In the drive that turns a welding positioner's table, a belt brings the motor's power to a worm shaft. The motor's pulley has a 67 mm datum diameter, and the worm must run 3.7 times slower. The belt has two XPZ ribs, 12 mm apart, under one band. The worm's shaft end is 28 mm across, with a key of 8 × 7 × 40 mm. The shaft gets 63 N m, with peaks of 94 N m, at up to 563 rpm. A steel deck lies 142 mm above the shaft's axis, and the belt must pass beneath it. The pulley has to come off for service from the shaft's end. It runs in the open, in dust. 30 a year.

The ratio asks for a 250 mm datum diameter, so the rim is 254 mm across. That leaves 15 mm under the deck, enough for the belt's back.

Two grooves, 12 mm apart, fit in a 28 mm face. Their angle is 38°, the standard one for this section on large pulleys, because the belt is bent less here than on a small one.

A hub of 56 × 18 mm on one side lengthens the bore to 46 mm, so the whole key bears. At peak torque the key pushes with 94 / 0.014 = 6.7 kN, about 70 MPa on the keyway's side, which cast iron takes. An M6 set screw in the hub presses on the key, and loosening it frees the pulley.

The rim runs at only 7.5 m/s. Sand casting gives disc and hub near their shape; turning them from 254 mm bar would make chips of over two fifths of it. Bore, rim and grooves are then turned and the keyway broached.

Left open, belt and pulley can draw in a hand where the belt runs on, and no shape of the pulley prevents that. So the designer of the cradle, the steel frame under the deck, is asked for a fixed cover of 2 mm steel sheet. It must close off the belt and both pulleys wherever a hand can reach them, and come off only with a tool. Until it is on, the table must not be driven.

The cover should stay 6 mm clear of the belt's back and of the shaft's end. The belt's back stands 2 mm above the rim, so round this pulley the cover is 254 + 2 × (2 + 6) = 270 mm across inside, and its sheet still passes 142 - 135 - 2 = 5 mm under the deck. At the motor's pulley it also needs room for the 24 mm that the motor can move to tighten the belt. The pulley needs no change for it: with the cover off, it still comes off from the shaft's end. The cover is a piece of its own, so the model below shows the pulley alone.

The model, in OpenSCAD:

```openscad
// Worm pulley.

$fn = 360;
eps = 0.01;

KEY = [8, 3.3];  // keyway's width, and its depth in the hub
PULLEY_DATUM = 250;
PULLEY_W = 28;
PULLEY_HUB = [56, 18];
PULLEY_SEAT = 28;
// section SPZ to ISO 4183; the groove's rim above, and its floor below the datum; the two grooves' places
BELT_DATUM_W = 8.5;
GROOVE_ANGLE = 38;
GROOVE = [2, 9];
GROOVES = [-6, 6];
CHAMFER = 0.5;
SCREW_D = 6;

pulley_r = PULLEY_DATUM / 2 + GROOVE[0];
hub_r = PULLEY_HUB[0] / 2;
bore_r = PULLEY_SEAT / 2;
top = PULLEY_W / 2;
bottom = -top - PULLEY_HUB[1];


// Half section of the turned piece about z.
module section() {
    polygon([
        [hub_r - CHAMFER, bottom],
        [hub_r, bottom + CHAMFER],
        [hub_r, -top],
        [pulley_r - CHAMFER, -top],
        [pulley_r, -top + CHAMFER],
        [pulley_r, top - CHAMFER],
        [pulley_r - CHAMFER, top],
        [bore_r + CHAMFER, top],
        [bore_r, top - CHAMFER],
        [bore_r, bottom + CHAMFER],
        [bore_r + CHAMFER, bottom]
    ]);
}

module keyway() {
    translate([0, -KEY[0] / 2, bottom - eps])
        cube([bore_r + KEY[1], KEY[0], top - bottom + 2 * eps]);
}

// Section (radius, z) of a groove of the pulley, about z = 0.
module vee(above, below) {
    half = [for (rise = [-below, above])
        [PULLEY_DATUM / 2 + rise, BELT_DATUM_W / 2 + rise * tan(GROOVE_ANGLE / 2)]];
    polygon([half[0], half[1], [half[1][0], -half[1][1]], [half[0][0], -half[0][1]]]);
}


difference() {
    rotate_extrude() section();

    for (z = GROOVES)
        translate([0, 0, z])
            rotate_extrude() vee(GROOVE[0] + 1, GROOVE[1]);

    keyway();

    // Set screw's hole, through the hub into the keyway
    translate([0, 0, -(PULLEY_W + PULLEY_HUB[1]) / 2])
        rotate([0, 90, 0])
            cylinder(d = SCREW_D, h = hub_r + eps);
}
```
